A toothed belt drives a robot wrist's tilt gear through this pulley. Everything is measured from the end face of the shaft that carries it.

- Shaft end: Ø11.97, reaching 6.5 mm inward, with three M2.5 threads on a Ø6.6 circle in its face. Screws are 8 mm long, with a 2 mm disc under their heads; the threads are 4.5 mm deep.
- Belt: 3 mm pitch, 6 mm wide, 32 teeth, centred 2 mm inward. The motor's pulley guides it sideways.
- A second pulley, turning at another speed, begins 7.5 mm inward. The Ø19 bearing pressed into it stands 0.3 mm proud, so it begins at 7.2 mm.
- Torque is at most 1.2 N m, at 5,235 rpm.
- It runs dry under a belt cover, in a cleanroom robot.

With 32 teeth of 3 mm pitch the outside comes to 29.8 mm. Free-cutting steel turns and mills cleanly, and nickel plating protects the dry teeth. Rim and register are turned in one chucking so that the belt runs true.

The pulley is 9 mm wide for the 6 mm belt, and ends 1 mm short of its neighbour and 0.7 mm short of the bearing in it. It needs no flanges, since the belt is guided at the motor, so the grooves are milled straight through.

A 12 mm register slips over the shaft's end for 6.5 mm. A 2.5 mm web closes it outside and takes the three screws, which then have 3.5 mm of thread. At about 1.5 kN each and a friction of 0.15 they hold 3 × 1.5 × 0.15 × 3.3 mm = 2.2 N m, so no key is needed. Six 4.5 mm holes pass through the body between register and rim.

CAD program (CadQuery, mm):

```python
"""A5 pulley, for the wrist's tilt axis. The shaft's end face is at z = -47.5, and inward is +z."""

import math
import cadquery as cq

EDGE = 0.3  # lead-in on turned edges
CLEAR = {2.5: 2.9, 3: 3.4, 4: 4.5, 6: 6.6}  # ISO 273 medium
PULLEY_TEETH, PULLEY_D, PULLEY_W = 32, 29.8, 9  # 3M, 3 mm pitch
TOOTH_GAP, TOOTH_DEPTH, TOOTH_TIP = 2.1, 1.3, 0.4  # a hobbed 3M groove is 0.2 narrower
PULLEY5_Z = -50
PULLEY_HOLE_D, PULLEY_HOLE_PCD, PULLEY_HOLES = 4.5, 19, [60 * k for k in range(6)]
PULLEY_SCREW_PCD = 6.6
PULLEY_SCREWS = [0, 120, 240]
SHAFT5_HEAD_D = 12
SHAFT5_Z = -47.5


def polar(r, angle):
    return r * math.cos(math.radians(angle)), r * math.sin(math.radians(angle))


def circle_of(pcd, angles):
    return [polar(pcd / 2, a) for a in angles]


def pulley_grooves(z):
    r, tip = TOOTH_GAP / 2, TOOTH_TIP / 2
    groove = (
        cq.Workplane("XY", origin=(0, 0, z))
        .moveTo(tip, -r - TOOTH_TIP)
        .lineTo(-tip, -r)
        .lineTo(r - TOOTH_DEPTH, -r)
        .threePointArc((-TOOTH_DEPTH, 0), (r - TOOTH_DEPTH, r))
        .lineTo(-tip, r)
        .lineTo(tip, r + TOOTH_TIP)
        .close()
        .extrude(PULLEY_W)
        .val()
    )
    return (
        cq.Workplane("XY")
        .polarArray(PULLEY_D / 2, 0, 360, PULLEY_TEETH)
        .eachpoint(lambda loc: groove.moved(loc))
    )


pulley = (
    cq.Workplane("XY", origin=(0, 0, PULLEY5_Z))
    .circle(PULLEY_D / 2)
    .extrude(PULLEY_W)
    .faces(">Z")
    .workplane()
    .hole(SHAFT5_HEAD_D, PULLEY5_Z + PULLEY_W - SHAFT5_Z)
    .faces("<Z or >Z")
    .edges()
    .chamfer(EDGE)
    .cut(pulley_grooves(PULLEY5_Z))
)
pulley = (
    pulley.faces("<Z")
    .workplane(origin=(0, 0, PULLEY5_Z))
    .pushPoints(circle_of(PULLEY_HOLE_PCD, PULLEY_HOLES))
    .cskHole(PULLEY_HOLE_D, PULLEY_HOLE_D + 2 * EDGE, 90)
    .pushPoints(circle_of(PULLEY_SCREW_PCD, PULLEY_SCREWS))
    .hole(CLEAR[2.5])
)

result = pulley
```
